In this drone motor the rotor is a bell that turns round a fixed winding. The base holds the winding and the bearings and bolts to the arm. Heights are from its mounting face.

- Mounting: M4 screws from below on a 21 mm square, reaching 5.3 mm up. A 34 mm square is also wanted.
- Bearings: two of 8 x 19 x 6 mm. The lower one's bottom is at 7 mm and the upper one's top at 45 mm. Lift of 100 N and 40 N of preload push the lower bearing upward; the preload pushes the upper one downward.
- Winding core: 23 mm bore, from 16 to 36 mm. Its coils hang down to 11 mm.
- The bell, 62 mm across, ends at 15 mm.
- Torque 3.1 N m. The winding gives off up to 117 W, so air must pass through.
- Outdoor use; 1,800 a year.

Bearings and winding must share one axis, so the base is a turned part: a 60 mm disc with a tube standing on it. 6061 is light and leads heat out of the winding.

A step of 17 mm bore separates the two bearing seats. The lower bearing pushes up against it and the upper one down, so lift and preload both end in solid metal. The seats are 19.02 mm, which leaves room for retaining compound. A press fit in aluminium would loosen when hot.

The tube is turned to 22.95 mm for the bonded core, which rests on a 25 mm shoulder at 16 mm. At the upper bearing about 2 mm of wall remains.

The disc is 5.5 mm thick, enough for the M4 screws' 5.3 mm. Four windows let air in past the coils. The arms between them are 7.5 mm wide and lie on the diagonals, where both screw patterns fall, so one set of arms serves both.

The model, in OpenSCAD:

```openscad
// Motor base.

$fn = 96;

MOTOR_PATTERNS = [21, 34];  // M4 motor seats, 21 x 21 and 34 x 34
BASE_D = 60;
BASE_T = 5.5;
BASE_RIM = 1.5;
BASE_ARM = 7.5;
BASE_HUB_D = 26;
BEARING_D = 19;
BEARING_W = 6;
BEARING_Z = [7, 39];
STEP_D = 17;
STATOR_BORE = 23;
STATOR_Z = 16;
SHOULDER_D = 25;
GLUE = 0.05;
SEAT_PLAY = 0.02;
LEAD_IN = 0.4;
TUBE_TOP = BEARING_Z[1] + BEARING_W;
eps = 0.01;

// The four corners of a hole pattern.
module motor_holes(pattern) {
    for (i = [-1, 1], j = [-1, 1])
        translate([i * pattern / 2, j * pattern / 2, -eps])
            cylinder(r = 2, h = BASE_T + 2 * eps);
}

// A profile of (radius, z) points, ready to revolve about Z.
module base_profile() {
    seat = (BEARING_D + SEAT_PLAY) / 2;
    step = STEP_D / 2;
    tube = (STATOR_BORE - GLUE) / 2;
    c = LEAD_IN;
    outside = [
        [BASE_D / 2, 0],
        [BASE_D / 2, BASE_T - c],
        [BASE_D / 2 - c, BASE_T],
        [SHOULDER_D / 2, BASE_T],
        [SHOULDER_D / 2, STATOR_Z],
        [tube, STATOR_Z],
        [tube, TUBE_TOP - c],
        [tube - c, TUBE_TOP]
    ];
    upper = [
        [seat + c, TUBE_TOP],
        [seat, TUBE_TOP - c],
        [seat, BEARING_Z[1]],
        [step, BEARING_Z[1]]
    ];
    lower = [
        [step, BEARING_Z[0] + BEARING_W],
        [seat, BEARING_Z[0] + BEARING_W],
        [seat, c],
        [seat + c, 0]
    ];
    polygon(concat(outside, upper, lower));
}

// The windows between the spokes of a wheel.
module spoked(bore, rim, count, width, radius) {
    offset(r = radius) offset(delta = -radius)
        difference() {
            circle(d = rim);
            circle(d = bore);
            for (i = [0 : count - 1])
                rotate(i * 360 / count)
                    translate([rim / 4, 0])
                        square([rim * 0.6, width], center = true);
        }
}

module base_windows() {
    rotate(45)
        spoked(BASE_HUB_D, BASE_D - 2 * BASE_RIM, 4, BASE_ARM, 2.6);
}

difference() {
    rotate_extrude() base_profile();
    translate([0, 0, -eps])
        linear_extrude(BASE_T + 2 * eps) base_windows();
    for (pattern = MOTOR_PATTERNS)
        motor_holes(pattern);
}
```
